This is the upper half of the shell of a drone's left aileron, which swings 20 degrees each way. Take the hinge line as datum, with x from the aileron's middle toward the tip and y aft along the aileron, which at rest slopes down about 6 degrees to the wing's trailing edge. The gap in the wing is 606 mm long, between two ribs on aluminium spars. A fixed wall stands 9 mm ahead of the hinge, and the wing, about 14 to 15 mm thick there, ends 55 mm behind it. A lower half meets this one at hinge height, and three ribs inside carry the hinge. The hubs of the two end ribs stand 1 mm out of the aileron's ends. A fixed bracket, 4 mm wide and 4 mm high, reaches the hinge from the front at x = -90 and ends in a 9 mm eye round it. Its foot, 18 mm wide, stands 1.2 mm off the wall. The airload twists the aileron with 0.3 N m. It works in sun and rain, through 40 K of warming, and 200 are needed a year.

The two halves must close into a light tube that resists twist. I form this one from polycarbonate with a 0.8 mm wall, rout its edges and paint it against the sun. The closed section encloses about 430 mm², so 0.3 N m makes only 300 / (2 x 430 x 0.8) = 0.4 MPa of shear. Where the notch opens the tube, a wall about 120 mm long round the section is left, and the shear is at most 3 x 300 / (120 x 0.8²) = 12 MPa, which polycarbonate also bears.

The nose is round about the hinge, with a 7.2 mm radius. It keeps 1.8 mm from the wall ahead at every angle, and 0.6 mm from the bracket's foot. From there straight sides taper to a trailing edge 2 mm thick over both halves.

The skin is 602 mm long and leaves 2 mm at each end. Polycarbonate grows by about 1.6 mm over 40 K, 0.8 mm an end, so its ends stay clear. The gap grows with the aluminium spars by 606 x 40 x 0.000023 = 0.6 mm, 0.3 mm an end, so the ribs' hubs keep about 0.5 mm of their 1 mm, and 0.2 mm while the aileron alone is warm.

A notch 7.4 mm wide in the nose lets the bracket through. It runs back to 4 mm ahead of the hinge, which clears the bracket at full travel.

The model, in build123d:

```python
"""Left upper aileron skin."""

import math
from build123d import *

SEAM = 0.09
SKIN = 0.8
AILERON_X = (897, 1503)
SURFACE_R = 7.2
SURFACE_CHORD = 55
SURFACE_EDGE = 1
SURFACE_GAP = 2
END_PLAY = 1  # between each end rib's hub and the wing; 40 K of warming take half of it, or 0.8 if the wing stays cool
AILERON = AILERON_X[1] - AILERON_X[0] - 2 * SURFACE_GAP
AILERON_ARM_X = 1100
AILERON_HORN = sum(AILERON_X) / 2 - AILERON_ARM_X
HORN_SLOT = (6, 15, 4)  # middle behind the hinge, length, width
HINGE_LUG = 4
LUG_OUT = 9.75


def rounded_patch(x, y, wide, long, radius):
    with BuildSketch() as patch:
        with Locations((x, y)):
            RectangleRounded(wide, long, radius)
    return patch.sketch


def surface_section(inset=0.0, rear=SURFACE_CHORD):
    r, wedge = SURFACE_R - inset, math.asin((SURFACE_R - SURFACE_EDGE) / SURFACE_CHORD)
    shoulder, edge = (r * math.sin(wedge), r * math.cos(wedge)), (r - rear * math.sin(wedge)) / math.cos(wedge)
    with BuildSketch() as section:
        with BuildLine():
            ThreePointArc(shoulder, (-r, 0), (shoulder[0], -shoulder[1]))
            Polyline((shoulder[0], -shoulder[1]), (rear, -edge), (rear, edge), shoulder)
        make_face()
    return section.sketch


def surface_openings(side, horn):
    """The notch for the bracket. A lower half (side < 0) also gets a slot for the horn, the arm that moves the aileron."""
    with BuildSketch() as openings:
        add(rounded_patch(horn - math.copysign(LUG_OUT, horn), -8, HINGE_LUG + 2 * END_PLAY + 1.4, 8, 1.6))
        if side < 0:
            add(rounded_patch(horn, HORN_SLOT[0], HORN_SLOT[2], HORN_SLOT[1], 1.6))
    return openings.sketch


length = AILERON
side = 1
horn = -AILERON_HORN
outside = surface_section()
inside = surface_section(SKIN, SURFACE_CHORD + 0.5)
length = length
side = side
openings = surface_openings(side, horn)

with BuildPart() as skin:
    extrude(Plane.YZ * outside, amount=length / 2, both=True)
    extrude(Plane.YZ * inside, amount=length, both=True, mode=Mode.SUBTRACT)
    split(bisect_by=Plane.XY.offset(side * SEAM), keep=Keep.TOP if side > 0 else Keep.BOTTOM)
    if openings:
        extrude(openings, amount=20, both=True, mode=Mode.SUBTRACT)

result = skin.part
```
